- This is the top rear member of a welded machine frame, 1856 mm wide overall. 300 a year.
- Datum: the machine's middle, on the member's centre line.
- Below it stand four 40 x 40 steel posts, at 755 and 908 to each side. Members 40 wide meet its front face at the same places.
- On top lies a 3 mm steel deck, welded down.
- Two M5 nuts for a motor bracket sit under the deck, 23 to the right, 10 before and 10 behind the centre line. They are 8.7 across and stand 2 proud; their screws reach 3 below the deck.
- Load: allow 500 N spread over the 1470 between the inner posts, for the cabinet's rear half and the laser tube.
- Indoors, coated with the frame.

A member that has to meet 40 mm posts and give the deck a flat seat is best a 40 x 40 box tube. I take S235 with a 2 mm wall, sawn to 1856. It welds to its neighbours without edge preparation.

Taken alone and simply supported, it sags 1.4 mm under 500 N (5 x 500 x 1470³ / (384 x 210,000 x 69,400)). Welded to posts and deck, it will sag much less, so a thicker wall isn't needed.

The two deck nuts would hold the deck off the tube. Two 10.5 mm holes in the upper wall take them in, with 0.9 mm all round for weld shift, and the screw tips end in the hollow. The holes go through that one wall only and are drilled in a jig before welding.

The part in build123d (millimetres):

```python
"""Rear tube, drawn along Z from the middle of its left end: +X is up, +Y to the front, and the machine's middle lies at z = 928."""

import math
from build123d import *

TUBE = 40
TUBE_WALL = 2
FRAME_X = 928
FRAME_REAR = 1395
REAR_Y = FRAME_REAR - TUBE / 2
CENTRES = 134
OUTBOARD = 35
Y_SHAFT_Y = 1238
MOTOR_FOOT = [(-12, -7), (-12, 13)]
X = Vector(1, 0, 0)
CUT = Mode.SUBTRACT


def tangents(before, corner, after, radius):
    """Where an arc of that radius leaves and joins the two lines at a corner, and its middle."""
    a, b = (before - corner).normalized(), (after - corner).normalized()
    half = math.radians(a.get_angle(b)) / 2
    return corner + a * (radius / math.tan(half)), corner + (a + b).normalized() * (radius / math.sin(half) - radius), corner + b * (radius / math.tan(half))


def outline(plane, corners):
    """A closed sketch through corners (u, v), or (u, v, radius) where they are rounded."""
    points, edges, ends = [Vector(*c[:2]) for c in corners], [], []
    for k, corner in enumerate(corners):
        if corner[2:] and corner[2]:
            arc = tangents(points[k - 1], points[k], points[(k + 1) % len(points)], corner[2])
            edges.append(Edge.make_three_point_arc(*arc))
            ends.append((arc[0], arc[2]))
        else:
            ends.append((points[k], points[k]))
    edges += [Edge.make_line(a[1], b[0]) for a, b in zip(ends, ends[1:] + ends[:1]) if (a[1] - b[0]).length > 1e-6]
    return plane * Face(Wire(edges))


def slab(plane, size, length, radius=0, at=((0, 0),), mode=Mode.ADD):
    """Rectangles with round corners, extruded from the plane."""
    corners = [(i * size[0] / 2, j * size[1] / 2) for i, j in ((1, 1), (-1, 1), (-1, -1), (1, -1))]
    extrude([outline(plane, [(u + a, v + b, radius) for a, b in corners]) for u, v in at], amount=length, dir=plane.z_dir, mode=mode)


def rods(points, way, d, length, mode=Mode.ADD):
    with Locations([Plane(origin=p, z_dir=way).location for p in points]):
        Cylinder(d / 2, length, align=(Align.CENTER, Align.CENTER, Align.MIN), mode=mode)


def holes(points, way, d, depth):
    rods(points, way, d, depth, CUT)


def box_tube(size, wall, length):
    """Tube along Z from z = 0."""
    slab(Plane.XY, size, length, 2 * wall)
    slab(Plane.XY, (size[0] - 2 * wall, size[1] - 2 * wall), length, wall, mode=CUT)


reliefs = [(OUTBOARD + u, Y_SHAFT_Y + CENTRES + v - REAR_Y) for u, v in MOTOR_FOOT]

with BuildPart() as part:
    box_tube((TUBE, TUBE), TUBE_WALL, 2 * FRAME_X)
    holes([(TUBE / 2, -y, FRAME_X + x) for x, y in reliefs], -X, 10.5, TUBE_WALL)

result = part.part
```
